- Closes the drive end of a hydraulic pump around its shaft. It carries the shaft seal and keeps the roller bearing's outer ring in place.
- Datum: the seat in the pump's end housing, on the shaft axis; outward is positive.
- Housing: 90 mm bore inward of the seat; outward, a recess 130 mm across and 13 mm deep. Four M6 threads at R56, at 45°.
- Nothing may stand out of the recess, as the flywheel housing is there.
- Bearing: outer ring's face at −9, 74 to 90 mm across. A circlip on the shaft turns inside it, out to −7.2.
- Seal: 40 x 62 x 7, on a 40 mm shaft at 1,950 rpm.
- Mineral oil inside, up to 1 bar.
- Mechanics must be able to change the seal without opening the pump.
- One per pump, 1,200 a year.

Every working surface here is round and must share the shaft's axis, so I turn the cover from C45 steel bar.

A 9 mm long spigot fits the 90 mm housing bore and ends on the bearing's outer ring, which it holds. Inside, the bore is at least 62 mm wide up to the seal and clears the turning circlip. An O-ring groove round the spigot keeps the oil in.

The seal goes in from the bearing side, through a tapered mouth, and stops against a 3 mm lip on the outside. Oil pressure then pushes it onto the lip: 1,762 mm² × 0.1 MPa = 176 N. The 44 mm hole in the lip clears the shaft by 2 mm all round.

The disc is 7 mm thick. With 6 mm screw heads on top, that makes 13 mm, flush with the recess. Four M6 screws hold the cover, and the seal comes away with it. The O-ring grips the bore, and the 1 mm gap round the disc gives no hold, so two M6 threads go through the disc at R56, at 0° and 180°. Two of the screws, 16 mm long, turn into them, press on the housing and push the cover out by 16 − 7 = 9 mm, the whole length of the spigot.

CAD program (OpenSCAD, mm):

```openscad
// Seal cover. z runs outward along the shaft; the seat in the housing is at z = COVER_Y, not at 0.

$fn = 192;

eps = 0.01;

PLAY = 0.04;
RING_SEAT = 1.5;
ROLLER_OD = 90;
ROLLER_L = 23;
ROLLER_Y = 233;
CLIP_Y = ROLLER_Y + ROLLER_L;
COVER_Y = 265;
COVER_R = 64;
COVER_T = 7;
COVER_SCREW_R = 56;
SEAL_Y = 262;

COVER_SPIGOT = [
    [ROLLER_OD / 2 - 1, CLIP_Y],
    [(ROLLER_OD - PLAY) / 2, CLIP_Y + 1.5],
    [(ROLLER_OD - PLAY) / 2, COVER_Y],
    [COVER_R, COVER_Y]
];
SEAL_COVER_BORE = [
    [22, COVER_Y + COVER_T],
    [22, SEAL_Y + 7],
    [31, SEAL_Y + 7],
    [31, CLIP_Y + 4],
    [32, CLIP_Y + 2],
    [39, CLIP_Y + 2],
    [39, CLIP_Y]
];

module tube(bore, outside, length) {
    difference() {
        cylinder(d = outside, h = length);
        translate([0, 0, -eps])
            cylinder(d = bore, h = length + 2 * eps);
    }
}

module groove(r, start, end) {
    translate([0, 0, start])
        tube(2 * r, 2 * r + 20, end - start);
}

module cover_screw_holes() {
    for (k = [0 : 3])
        rotate([0, 0, 45 + 90 * k])
            translate([COVER_SCREW_R, 0, COVER_Y - 1])
                cylinder(d = 6.6, h = COVER_T + 2);
}

// Two of the cover's own screws, turned into these M6 threads, push it off its seat.
module jacking_holes() {
    for (k = [0 : 1])
        rotate([0, 0, 180 * k])
            translate([COVER_SCREW_R, 0, COVER_Y - 1])
                cylinder(d = 5, h = COVER_T + 2);  // drawn at the tapping size
}

module cover() {
    difference() {
        rotate_extrude()
            polygon(concat(COVER_SPIGOT, [[COVER_R, COVER_Y + COVER_T]], SEAL_COVER_BORE));
        groove(ROLLER_OD / 2 - RING_SEAT, CLIP_Y + 3, CLIP_Y + 6);
        cover_screw_holes();
        jacking_holes();
    }
}

cover();
```
